This cover closes the brake of a servo motor and carries its encoder. Datum: its joint face is z = 0, on the shaft axis, with z to the rear.

In front is a grey iron bracket with a 158 bore, 10 deep, sealed by a 2.5 O-ring, and M4 threads at radius 86.5, at 57° and every 90°. The brake's yoke, 60 inside and 144 outside, reaches z = 5.4. A 16 mm shaft end turns inside it up to z = 4, then an 18 mm coupling from z = 0 to 12. Brake dust must not reach the coupling.

At z = 15.5 sit:
- the encoder: 54 pilot, 3 long; M3 at radius 34.5, at 90°, 210° and 330°
- its hood: M4 at x and y = ±37
- a receptacle at x = 57.5: 16 port, M3 on an 18.3 square, gasket 20 x 1.5

Expect coolant and 100 °C. We need 1,500 a year.

The bracket's material settles this one. An aluminium cover in a 158 iron bore would outgrow it by about 0.15 mm at 100 °C, far more than a close spigot allows. Grey iron grows with it, so the spigot can have only 0.02 of play. Sand casting suits iron at this volume. Both sides are then turned.

The floor over the yoke is machined to z = 6, which leaves 0.6 mm. A cast surface could not be trusted that close.

In the middle a cup of 32 reaches forward into the yoke's bore. Its 6 mm end wall runs round the shaft with a gap of 0.3, a long narrow path for dust. Behind that wall the cup is bored to 22 for the coupling.

The flange is only 4.5 thick, with a lug at each countersunk M4. The receptacle's recess is 1.2 deep, so its gasket is squeezed by a fifth.

The part in CadQuery (millimetres):

```python
"""Brake cover. Its cup runs close round the shaft, and keeps the brake's dust from the coupling."""

from math import cos, radians, sin, tan
import cadquery as cq

SAND_STOCK = 2
DRAFT = 1
LEAD_IN = 0.5
SPIGOT_PLAY = 0.02
GASKET_GAP = 1.2
GASKET_PLAY = 0.25
PITCH = {2.5: 0.45, 3: 0.5, 4: 0.7, 5: 0.8, 6: 1, 8: 1.25}
TAP_DRILL = {2.5: 2.05, 3: 2.5, 4: 3.3, 5: 4.2, 6: 5, 8: 6.8}
CLEAR = {2.5: 2.7, 3: 3.4, 4: 4.5, 5: 5.5, 6: 6.6, 8: 9}
SINK_D = 9  # ISO 10642 M4
O_GROOVE_W = 3.3
O_GROOVE_DEPTH = 1.9
O_LAND = 3
DRILL_POINT = 140
LID_D, LID_SPIGOT_L, LID_BORE, LID_FLOOR, LID_TOP = 158, 9.5, 146, 6, 15.5
LID_FLANGE_R, LID_FLANGE_T, LID_TOP_R = 82, 4.5, 70.5
LID_SCREW_R = 86.5
LID_ANGLE = 57
LID_LUG_D = 13
CUP_D, CUP_L, CUP_BORE, CUP_WALL, CUP_GAP, BRAKE_PLUG_X = 32, 7.5, 22, 6, 0.3, 57.5
SMALL_HOLES = 18.3
SMALL_TAP = 6.3
SMALL_PORT = 16
SMALL_GASKET = (16, 20)
SMALL_RECESS = SMALL_GASKET[1] + 2 * GASKET_PLAY
STUB_D = 16
YOKE_BORE = 60
ENC_SCREW_R = 34.5
ENC_ANGLES = (90, 210, 330)
ENC_TAP = 7
ENC_PILOT_D = 54
ENC_RECESS = 5
COVER_HALF = 44
COVER_CORNER = 7
COVER_TAP = 6.3


def polar(r, angles):
    return [(r * cos(radians(a)), r * sin(radians(a))) for a in angles]


def square(side, x=0, y=0):
    return [(x + i * side / 2, y + j * side / 2) for i, j in ((1, 1), (-1, 1), (-1, -1), (1, -1))]


LID_POINTS = polar(LID_SCREW_R, range(LID_ANGLE, 360, 90))
ENC_POINTS = polar(ENC_SCREW_R, ENC_ANGLES)
COVER_POINTS = square(2 * (COVER_HALF - COVER_CORNER))


def turned(contour):
    return cq.Workplane("XZ").polyline(contour).close().revolve(360, (0, 0, 0), (0, 1, 0))


def drill_depth(d, depth):
    """A tap's hole goes on under the thread."""
    return round(depth + 1.6 * PITCH[d] + 0.05, 1)


def tapped(d, depth):
    """A blind tapped hole from z = 0 down, with the drill's point."""
    r, end = TAP_DRILL[d] / 2, drill_depth(d, depth)
    return turned([(0, 0), (d / 2, 0), (d / 2, -depth), (r, -depth), (r, -end),
                   (0, -end - r / tan(radians(DRILL_POINT / 2)))])


def spigot(d, z, length):
    """Contour of a spigot with its O-ring groove, from the tip to the joint face at z; a negative length points forward."""
    r, root, way = (d - SPIGOT_PLAY) / 2, d / 2 - O_GROOVE_DEPTH, 1 if length > 0 else -1
    far, near = z + length - way * O_LAND, z + length - way * (O_LAND + O_GROOVE_W)
    return [(r - 1, z + length), (r, z + length - way), (r, far), (root, far), (root, near), (r, near), (r, z)]


LID_RECESS = [(ENC_PILOT_D / 2 + LEAD_IN, LID_TOP), (ENC_PILOT_D / 2, LID_TOP - LEAD_IN), (ENC_PILOT_D / 2, LID_TOP - ENC_RECESS),
              (CUP_BORE / 2 + LEAD_IN, LID_TOP - ENC_RECESS), (CUP_BORE / 2, LID_TOP - ENC_RECESS - LEAD_IN),
              (CUP_BORE / 2, CUP_WALL - CUP_L), (STUB_D / 2 + CUP_GAP, CUP_WALL - CUP_L)]
LID_FLOOR_R = YOKE_BORE / 2 - 2
BRAKE_PLUG_POINTS = square(SMALL_HOLES, BRAKE_PLUG_X)

gap = STUB_D / 2 + CUP_GAP
cup_root_r, cast_floor = CUP_D / 2 + 0.6, LID_FLOOR - SAND_STOCK
joint_r = LID_FLANGE_R - 0.2 * LID_FLANGE_T / (LID_FLANGE_T + SAND_STOCK)

cover = turned([
    (gap + 1, -CUP_L), (CUP_D / 2, -CUP_L), (cup_root_r, cast_floor), (LID_FLOOR_R, cast_floor),
    (LID_FLOOR_R, LID_FLOOR), (LID_BORE / 2, LID_FLOOR), (LID_BORE / 2, -LID_SPIGOT_L),
    *spigot(LID_D, 0, -LID_SPIGOT_L),
    (joint_r, 0), (LID_FLANGE_R, LID_FLANGE_T), (LID_TOP_R, LID_TOP),
    *LID_RECESS, (gap, 1 - CUP_L),
])
cover = cover.edges("%CIRCLE").filter(lambda e: abs(e.radius() - cup_root_r) < 1e-3).fillet(3)
cover = cover.edges("%CIRCLE").filter(lambda e: abs(e.radius() - CUP_D / 2) < 1e-3).fillet(1.5)

# screw lugs, drafted from the back of the flange
flange = cq.Workplane("XY", origin=(0, 0, LID_FLANGE_T))
lugs = (
    flange.polarArray(LID_SCREW_R - 3, LID_ANGLE, 360, 4)
    .slot2D(LID_LUG_D + 6, LID_LUG_D)
    .extrude(-LID_FLANGE_T, taper=2 * DRAFT)
)
cover = cover.union(lugs)

cover = (
    cover.copyWorkplane(cq.Workplane("XY", origin=(0, 0, LID_FLANGE_T)))
    .pushPoints(LID_POINTS)
    .cskHole(CLEAR[4], SINK_D, 90)
)
cover = (
    cover.copyWorkplane(cq.Workplane("XY", origin=(0, 0, LID_TOP)))
    .pushPoints([(BRAKE_PLUG_X, 0)])
    .cboreHole(SMALL_PORT, SMALL_RECESS, GASKET_GAP)
)
for d, depth, points in ((3, ENC_TAP, ENC_POINTS), (4, COVER_TAP, COVER_POINTS), (3, SMALL_TAP, BRAKE_PLUG_POINTS)):
    for x, y in points:
        cover = cover.cut(tapped(d, depth).translate((x, y, LID_TOP)))

result = cover
```
